- Role: joins a ring of capacitor cylinders to the end cap inside a vacuum, and carries 100 A RMS at 2 MHz.
- Datum: a ledge inside the cap, z = 0; z runs toward the cylinders.
- Cap: bore 47.8 mm, straight to z = 23. At the ledge it narrows to 46.2 mm, with a closed dome beyond.
- An M3 screw comes through the dome on the axis; its tip stops at z = −0.4. It must pull this part onto the ledge.
- A ring of 1.2 mm brazing wire, 46 mm across, has to lie near z = −2.5.
- Cylinder ring: a socket 79 mm across and 2.5 mm deep, with its floor at z = 60.5.
- Glass neck: 54 mm bore from z = 36.5 to 44.3.
- Loads: 4 N of cylinders; a collar squeezes the cap with about 3,300 N.
- No gas may be trapped. Light weight matters.
- 2,000 pieces a year.

A 47.8 mm bore at one end and a 79 mm socket at the other, with a narrow neck between, call for a sleeve that opens into a cone. Spinning makes that in one even 1.5 mm wall of oxygen-free copper. Solid copper in the sleeve alone would weigh about 0.77 kg.

Only the fits are turned, in one chucking. The sleeve is 47.75 mm and the spigot 78.95 mm, each with 0.025 mm of radial braze gap. A 45.8 mm nose leaves a shoulder that lands on the ledge. The sleeve also backs the cap under the collar.

The closed end has an M3 thread, three turns in 1.5 mm, enough to draw the part home before brazing. The end's 4.5 mm outer radius leaves an open corner for the wire.

Two 5 mm holes in the end vent the dome. Two more in the cone let rinse water and air out.

CAD program (build123d, mm):

```python
"""Shell.

Here z = 0 is the outside of the closed end, so the cap's ledge, the brief's datum, lies at z = 2.8.
Sizes that end in _X are measured from the middle of the capacitor toward the cap.
"""

from build123d import *

BRAZE_GAP = 0.025
SKIM = 0.2  # turned off the spun faces that fit
CAP_R, CAP_X = 25.4, 111
CAP_T = 1.5
CAP_BORE_Z = 16
CAP_BORE_R = CAP_R - CAP_T
DRAW_D = 3
BASE_X = 37
SOCKET_R = 39.5
SOCKET_H = 2.5
SHELL_T, NOSE_R, NOSE_L = 1.5, 22.9, 2.8  # the shoulder behind the nose sits on the cap's ledge
SHELL_X, SHELL_BLEND = CAP_X - CAP_BORE_Z + NOSE_L, 3 * SHELL_T
FIT_R, FIT_L = CAP_BORE_R - BRAZE_GAP, 31  # turned to fit the cap
SLEEVE_R, SPIGOT_R, SHELL_L = FIT_R + SKIM, SOCKET_R - BRAZE_GAP, SHELL_X - BASE_X + SOCKET_H
SLEEVE_X, CONE_X, CONE_R, CONE_BLEND = 50, 47, 32, 7
SHELL_CONE = [(CONE_R, SHELL_X - CONE_X, CONE_BLEND), (SPIGOT_R + SKIM, SHELL_X - BASE_X, SHELL_BLEND)]
SHELL = [(DRAW_D / 2, 0), (SLEEVE_R, 0, SHELL_BLEND), (SLEEVE_R, SHELL_X - SLEEVE_X, SHELL_BLEND - SHELL_T),
         *SHELL_CONE, (SPIGOT_R + SKIM, SHELL_L)]
VENTS = 2
VENT_D = 5
VENT_X = 43.5
END_VENT_R = 12  # these vent the dome


def contour(corners):
    with BuildLine() as line:
        if radii := [c[2] for c in corners if c[2:]]:
            FilletPolyline([c[:2] for c in corners], radius=radii)
        else:
            Polyline(corners)
    return line.wire()


def wall(corners, thickness, side):
    """Section of an even wall: outside its profile (RIGHT) or inside it (LEFT)."""
    with BuildSketch(Plane.XZ) as section:
        make_face(contour(corners).offset_2d(thickness, side=side).edges())
    return section.sketch


def vent_planes():
    """Square to the shell's cone and end, on their outside, facing outward."""
    small, large = (Vector(r, 0, z) for r, z, _ in SHELL_CONE)
    cone = Plane(small + (large - small) * (CONE_X - VENT_X) / (CONE_X - BASE_X), z_dir=Vector(0, 1, 0).cross(large - small))
    end = Plane((END_VENT_R, 0, 0), z_dir=(0, 0, -1))
    return [Plane(Rot(Z=k * 360 / VENTS) * vent.location) for vent in (cone, end) for k in range(VENTS)]


with BuildPart() as shell:
    revolve(wall(SHELL, SHELL_T, Side.LEFT), Axis.Z)
    with BuildSketch(Plane.XZ):
        for r, length in ((NOSE_R, NOSE_L), (FIT_R, FIT_L), (SPIGOT_R, SHELL_L)):
            with Locations((r, 0)):
                Rectangle(SHELL_T, length, align=Align.MIN)
    revolve(axis=Axis.Z, mode=Mode.SUBTRACT)
    with Locations(*vent_planes()):
        Cylinder(VENT_D / 2, VENT_D, mode=Mode.SUBTRACT)

result = shell.part
```
